An underwater vehicle hangs from its tow cable by a fork that swings on a pin. This is the fork's starboard leg.

Take the pin's axis as datum.

- The pin is 24.94 mm across.
- A bronze flange, 44 mm across, faces the leg's inner side, which lies 15.15 mm from the fork's middle plane.
- The leg joins the underside of a round 316 head, 105 mm above the pin. That underside is flat over a diameter of 78 mm, centred on the middle plane.
- Two stop plates stand 59 mm before and behind the pin, and the leg's edges strike them at the ends of the swing.

Loads: up to 11 kN along the leg, together with 0.9 kN sideways at the pin, square to the leg's face. It works in seawater, and on deck in air. Two a year are needed.

Sideways bending governs. 900 N at 105 mm gives 94.5 N m where the leg meets the head. With 36 × 15 mm there, that is 94,500 / 1,350 = 70 MPa, and the pull adds 11,000 / 540 = 20 MPa. An 8 mm leg would see about 246 MPa from bending alone, above the 205 MPa yield of 316.

The material is 316 stainless, for the sea and for welding to the head. The leg is milled from plate.

The eye has a radius of 25 mm, so it backs the whole 44 mm bronze flange and stays 34 mm from the stops. Beside the 25 mm hole, 11,000 / (25 × 15) = 29 MPa.

Above the eye the leg narrows to 36 mm, with 25 mm radii. Its outer corners then lie 35 mm from the head's centre, which leaves 4 mm of flat for the weld.

The model, in build123d:

```python
"""Fork leg."""

import math
from build123d import *

PIN_D = 25
LEG_T, LEG_W, LEG_EYE, LEG_L = 15, 36, 25, 105
LEAD_HOLE_D, LEAD_HOLE_AT, LEAD_SLANT = 16, 62, 30  # in the port leg only: the tow cable's electrical tail slants down through this hole, and so passes close to the pin's axis
LEAD_PILOT_D = 11  # in the port leg only: drilled square through it first, this leaves the slanting hole blunt lips
FOOT = (Align.CENTER, Align.MIN)


def sin(degrees):
    return math.sin(math.radians(degrees))


def cos(degrees):
    return math.cos(math.radians(degrees))


LEAD_HOLE = Plane((0, LEAD_HOLE_AT, LEG_T / 2), x_dir=(1, 0, 0), z_dir=(0, -cos(LEAD_SLANT), sin(LEAD_SLANT)))
lead_hole = False  # the starboard leg has neither hole

with BuildPart() as leg:
    with BuildSketch() as blank:
        Circle(LEG_EYE)
        Rectangle(LEG_W, LEG_L, align=FOOT)
        fillet(blank.vertices().filter_by(lambda v: 1 < v.Y < LEG_EYE), LEG_EYE)
    extrude(amount=LEG_T)
    Hole(PIN_D / 2)
    if lead_hole:
        with Locations((0, LEAD_HOLE_AT)):
            Hole(LEAD_PILOT_D / 2)
        with Locations(LEAD_HOLE):
            Hole(LEAD_HOLE_D / 2)

result = leg.part
```
